A robot's waste cabinet is open at the rear, and this part closes it and keeps it square when someone leans on the top with 100 N; 2,000 a year, in a public hall with wet waste inside. Measured from the cabinet's lower rear edge, its sides and top are a bent 1 mm stainless sheet, 430 mm wide and 759 mm high inside, with 39 mm inner corner radii at the top. The sides have 4.2 mm holes 11 mm ahead of the rear edge, at heights of 60, 270, 480 and 690 mm, and the floor's rear rim, set in by 1 mm and standing from 6 to 27 mm high, has three more at a height of 17 mm, in the middle and 130 mm to each side.

Leaning on the top would fold the open box sideways, and a flat sheet stops that by shear: 100 N × 759 / 430 is 177 N down each side, or 44 N for each of four rivets. So 1 mm is enough. I stay with 304 like the sides, which wet waste doesn't rust.

The panel lies inside the sides, flush with their edges, and 0.2 mm clear along its unfolded edges. Both long edges are folded forward as 20 mm lips, which bring the rivets to the holes in the sides and stiffen the edge. The lips end short of the top corners, because a fold can't follow their radius, and begin above the floor's rim. Below them the flat sheet lies on that rim and takes its three rivets.

Laser and press brake need no tools of its own. The cut edges are broken by 0.25 mm, and the sheet is polished.

CAD program (CadQuery, mm):

```python
"""Cabinet back, drawn where it stands in the robot: z points up, the cabinet's front faces -y, and its lower rear edge lies at y = 260, z = 285, with its middle at x = 0."""

import cadquery as cq

EDGE_BREAK = 0.25  # brushed onto the cut edges of the sheets that hands meet, but for the rivet holes
CAB_W, CAB_L, CAB_Z, CAB_TOP, CAB_R, SKIN = 432, 520, 285, 1045, 40, 1
PAN_Z = 291
PAN_H = 21
RIVET_HOLE = 4.2
PAN_RIVET_Z = 302
BACK_LIP = 20
BACK_RIVETS, SILL_RIVETS = (345, 555, 765, 975), (-130, 0, 130)
SIDES = (1, -1)
INSIDE = CAB_W / 2 - SKIN
BACK = CAB_L / 2


def cabinet_outline(depth, z0):
    """The cabinet from the front, depth under its skin, as a sheet at the back."""
    top = CAB_TOP - depth
    return (
        cq.Workplane("XZ", origin=(0, BACK, (z0 + top) / 2))
        .rect(CAB_W - 2 * depth, top - z0)
        .extrude(SKIN)
        .edges("|Y and >Z")
        .fillet(CAB_R - depth)
    )


low, high = PAN_Z + PAN_H + 4, CAB_TOP - CAB_R - 5
tips = BACK - BACK_LIP

reliefs = (
    cq.Workplane("XZ", origin=(0, BACK, (low + high) / 2))
    .pushPoints([(s * INSIDE, 0) for s in SIDES])
    .rect(7, high - low + 3)
    .extrude(SKIN)
    .edges("|Y")
    .fillet(0.7)
)

# The web and its two lips, bent with an inside radius of one thickness
channel = (
    cq.Workplane("XY", origin=(0, 0, low))
    .polyline([
        (-INSIDE, tips),
        (-INSIDE, BACK),
        (INSIDE, BACK),
        (INSIDE, tips),
        (INSIDE - SKIN, tips),
        (INSIDE - SKIN, BACK - SKIN),
        (-INSIDE + SKIN, BACK - SKIN),
        (-INSIDE + SKIN, tips),
    ])
    .close()
    .extrude(high - low)
    .edges("|Z")
    .filter(lambda e: abs(e.Center().y - (BACK - SKIN)) < 0.01)
    .fillet(SKIN)
    .edges("|Z and >Y")
    .fillet(2 * SKIN)
)

back = cabinet_outline(SKIN + 0.2, CAB_Z).cut(reliefs).union(channel)


def is_rim(edge):
    """True for the long edges of the cut faces, not those across the sheet or along its bends."""
    across = abs(edge.Length() - SKIN) < 1e-3
    bend = abs(edge.Length() - (high - low)) < 1e-3 and edge.Center().y > tips + SKIN
    return not across and not bend


back = back.edges().filter(is_rim).chamfer(EDGE_BREAK)

lip_holes = (
    cq.Workplane("YZ", origin=(-CAB_W / 2, 0, 0))
    .pushPoints([(BACK - BACK_LIP / 2 - 1, z) for z in BACK_RIVETS])
    .circle(RIVET_HOLE / 2)
    .extrude(CAB_W)
)
sill_holes = (
    cq.Workplane("XZ", origin=(0, BACK + SKIN, 0))
    .pushPoints([(x, PAN_RIVET_Z) for x in SILL_RIVETS])
    .circle(RIVET_HOLE / 2)
    .extrude(3 * SKIN)
)

result = back.cut(lip_holes).cut(sill_holes)
```
